This cover closes the gear train of a 35.5 × 15 mm model-helicopter servo and hangs the servo in its frame. X is measured from the middle of the case, Z up from the seam with the body below.

- Body: locating lips up to 1.4 mm high, fitting a 30 × 13.2 mm room with R4 corners; M1.6 screws come up at (±16.1, ±5.85), tips at Z 3.6.
- Gears: up to 12.9 mm across, reaching Z 8.5.
- Output bearing: 6 × 10 × 3 mm at X 6.8, foot at Z 8.6, outer ring 0.45 mm thick, load 142 N.
- Two gear pins, 1.5 mm across, at X -8.4 and -1.8, ends at Z 10.2, running parallel to the output.
- Horn, turning above Z 12.6.
- Frame: rail face at Z 2.6, 5 mm rubber grommets on 42.2 × 7.5 mm.
- Light weight matters. 5,000 a year.

The pins and the output bearing must stay parallel and at their centres, so all three seats are milled in one set-up. The piece is 6061-T6 from bar, clear anodised; a casting would need a tool and the same machining afterwards.

The bearing is pressed into a 9.99 mm seat whose floor is relieved to 8.8 mm, so it touches the outer ring only. Most of the seat lies in the ceiling, and a 12.4 mm boss closes it at Z 12.3, which leaves 0.3 mm under the horn.

The ceiling is 2.4 mm thick round the bearing. Toward the motor end, beside a 4.4 mm rib that holds both pins, it is pocketed to 0.9 mm, and the end walls are hollowed between the screws. The long walls are 0.9 mm.

The lugs are 2.2 mm thick. Their four 5 mm holes open to the tips through 2.6 mm slots, so the grommets slide in from the end.

The model, in build123d:

```python
"""Top cover. Z counts from the underside of the whole servo here: the seam with the body below is at DECK, 20.4, so heights above the seam are 20.4 less."""

from collections import namedtuple
from build123d import *

LENGTH, WIDTH, HEIGHT = 35.5, 15, 32.7
CORNER_R = 1
DECK = 20.4
TOP = 31.4
WALL = 0.9
LEAD_IN, EDGE_BREAK = 0.3, 0.2  # chamfers of seats, and of thin walls and pin holes
SCREW_X, SCREW_Y = 16.1, 5.85
CASE_SCREWS = [(sx * SCREW_X, sy * SCREW_Y) for sx in (-1, 1) for sy in (-1, 1)]
M16 = 1.6
M16_DRILL = 1.25
Gear = namedtuple("Gear", "module teeth shift backlash topping", defaults=(0,))  # backlash comes off each tooth, topping off its tip
MOTOR_PINION, FIRST_WHEEL = Gear(0.3, 9, 0.45, 0.015, topping=0.04), Gear(0.3, 35, -0.45, 0.05)
LAST_PINION, OUTPUT_WHEEL = Gear(0.4, 12, 0.4, 0.008, topping=0.04), Gear(0.4, 31, -0.4, 0.008)
pitch_r = lambda gear: gear.module * gear.teeth / 2
OUTPUT_X = 6.8
MIDDLE_X = OUTPUT_X - pitch_r(OUTPUT_WHEEL) - pitch_r(LAST_PINION)
MOTOR_X = MIDDLE_X - pitch_r(FIRST_WHEEL) - pitch_r(MOTOR_PINION)
COLLAR_H = 0.2
END_PLAY = 0.1
GEAR_GAP = 0.2
FIRST_WHEEL_B, FIRST_PINION_B = 1, 1.6
THIRD_WHEEL_B, THIRD_PINION_B = 1.7, 3.4
THIRD_Z = DECK + FIRST_WHEEL_B + FIRST_PINION_B + 2 * COLLAR_H
GEAR_TOP = THIRD_Z + THIRD_PINION_B + THIRD_WHEEL_B + 2 * COLLAR_H
CEILING = GEAR_TOP + END_PLAY
PIN_D = 1.5
PIN_TOP = 30.6
PIN_SEAT, PIN_ROOF = PIN_D + 0.003, PIN_TOP + GEAR_GAP
Bearing = namedtuple("Bearing", "bore outside width ring ball shielded")
UPPER_BEARING = Bearing(6, 10, 3, 0.45, 1.2, True)
UPPER_BEARING_Z = CEILING
UPPER_SEAT_D = UPPER_BEARING.outside - 0.01
UPPER_RELIEF_D = 8.8
RELIEF_H = 0.2
LUG_SPAN, LUG_Z, LUG_T, LUG_R = 47.8, 23, 2.2, 1.6
LUG_HOLE_D, LUG_SLOT_W, LUG_HOLES = 5, 2.6, (42.2, 7.5)  # mini-servo mounting pattern, for rubber grommets
LUG_CHAMFER, TOP_CHAMFER = 0.15, 0.5
BOSS_D, BOSS_CHAMFER, BOSS_HOLE_D = 12.4, 0.6, 6.9
ROOM_L, ROOM_R = 30, 4  # gear room
NICHE_W, NICHE_R, HOLLOW_DEPTH, HOLLOW_END_X, PIN_RIB_W = 7.6, 2.1, 1.5, 0.8, 4.4  # lightening pockets
CASE_THREAD_L = 4.4
CASE_DRILL_L = 5.4
UP = (Align.CENTER, Align.CENTER, Align.MIN)
level = Plane.XY.offset


def case_outline():
    with BuildSketch() as outline:
        RectangleRounded(LENGTH, WIDTH, CORNER_R)
    return outline.sketch


def lug_outline():
    """Both lugs: four holes, each open to the tip."""
    with BuildSketch() as outline:
        RectangleRounded(LUG_SPAN, WIDTH, LUG_R)
        with GridLocations(*LUG_HOLES, 2, 2):
            Circle(LUG_HOLE_D / 2, mode=Mode.SUBTRACT)
        with GridLocations(LUG_SPAN, LUG_HOLES[1], 2, 2):
            Rectangle(LUG_HOLE_D, LUG_SLOT_W, mode=Mode.SUBTRACT)
    return outline.sketch


def gear_room(play=0.0):
    with BuildSketch() as outline:
        RectangleRounded(ROOM_L - 2 * play, WIDTH - 2 * WALL - 2 * play, ROOM_R - play)
    return outline.sketch


def niches():
    """They lighten the top cover's end walls between the screws."""
    with BuildSketch() as outline:
        RectangleRounded(LENGTH - 2 * WALL, NICHE_W, NICHE_R)
    return outline.sketch


def ceiling_hollow():
    """It lightens the ceiling round the rib that holds both gear pins."""
    with BuildSketch() as outline:
        add(gear_room())
        with Locations((HOLLOW_END_X, 0)):
            Rectangle(ROOM_L, WIDTH, align=(Align.MIN, Align.CENTER), mode=Mode.SUBTRACT)
        with Locations((OUTPUT_X, 0)):
            SlotCenterToCenter(2 * (OUTPUT_X - MOTOR_X), PIN_RIB_W, mode=Mode.SUBTRACT)
        fillet(outline.vertices().group_by(Axis.X)[-1], NICHE_R)
    return outline.sketch


def rim(part, z, radius, x=0.0):
    """The circular edge of that radius about the upright through x, at height z."""
    circles = part.edges().filter_by(GeomType.CIRCLE)
    return [e for e in circles if abs(e.radius - radius) < 1e-4 and (e.arc_center - Vector(x, 0, z)).length < 1e-4]


with BuildPart() as cover:
    with BuildSketch(level(LUG_Z)):
        add(lug_outline())
    extrude(amount=LUG_T)
    chamfer(cover.edges().group_by(Axis.Z)[-1], LUG_CHAMFER)
    with BuildSketch(level(DECK)):
        add(case_outline())
    extrude(amount=TOP - DECK)
    chamfer(cover.edges().group_by(Axis.Z)[-1], TOP_CHAMFER)
    with Locations((OUTPUT_X, 0, TOP)):
        Cylinder(BOSS_D / 2, HEIGHT - TOP, align=UP)
    chamfer(cover.edges().group_by(Axis.Z)[-1], BOSS_CHAMFER)
    with BuildSketch(level(DECK)):
        add(gear_room())
    extrude(amount=CEILING - DECK, mode=Mode.SUBTRACT)
    chamfer(cover.faces().sort_by(Axis.Z)[0].inner_wires()[0].edges(), EDGE_BREAK)
    with BuildSketch(level(DECK)):
        add(niches())
    extrude(amount=CEILING - DECK, mode=Mode.SUBTRACT)
    with BuildSketch(level(CEILING)):
        add(ceiling_hollow())
    extrude(amount=HOLLOW_DEPTH, mode=Mode.SUBTRACT)
    with Locations((OUTPUT_X, 0, UPPER_BEARING_Z)):  # seat of an MR106 bearing
        Cylinder(UPPER_SEAT_D / 2, UPPER_BEARING.width, align=UP, mode=Mode.SUBTRACT)
        Cylinder(UPPER_RELIEF_D / 2, UPPER_BEARING.width + RELIEF_H, align=UP, mode=Mode.SUBTRACT)
        Hole(BOSS_HOLE_D / 2)
    with Locations((MOTOR_X, 0, CEILING), (MIDDLE_X, 0, CEILING)):  # the gear pins' upper ends
        Cylinder(PIN_SEAT / 2, PIN_ROOF - CEILING, align=UP, mode=Mode.SUBTRACT)
    with Locations(*[(x, y, DECK) for x, y in CASE_SCREWS]):
        Cylinder(M16 / 2, CASE_THREAD_L, align=UP, mode=Mode.SUBTRACT)
        Cylinder(M16_DRILL / 2, CASE_DRILL_L, align=UP, mode=Mode.SUBTRACT)
    chamfer(rim(cover, CEILING, UPPER_SEAT_D / 2, OUTPUT_X), LEAD_IN)
    chamfer(rim(cover, CEILING, PIN_SEAT / 2, MOTOR_X) + rim(cover, CEILING, PIN_SEAT / 2, MIDDLE_X), EDGE_BREAK)

result = cover.part
```
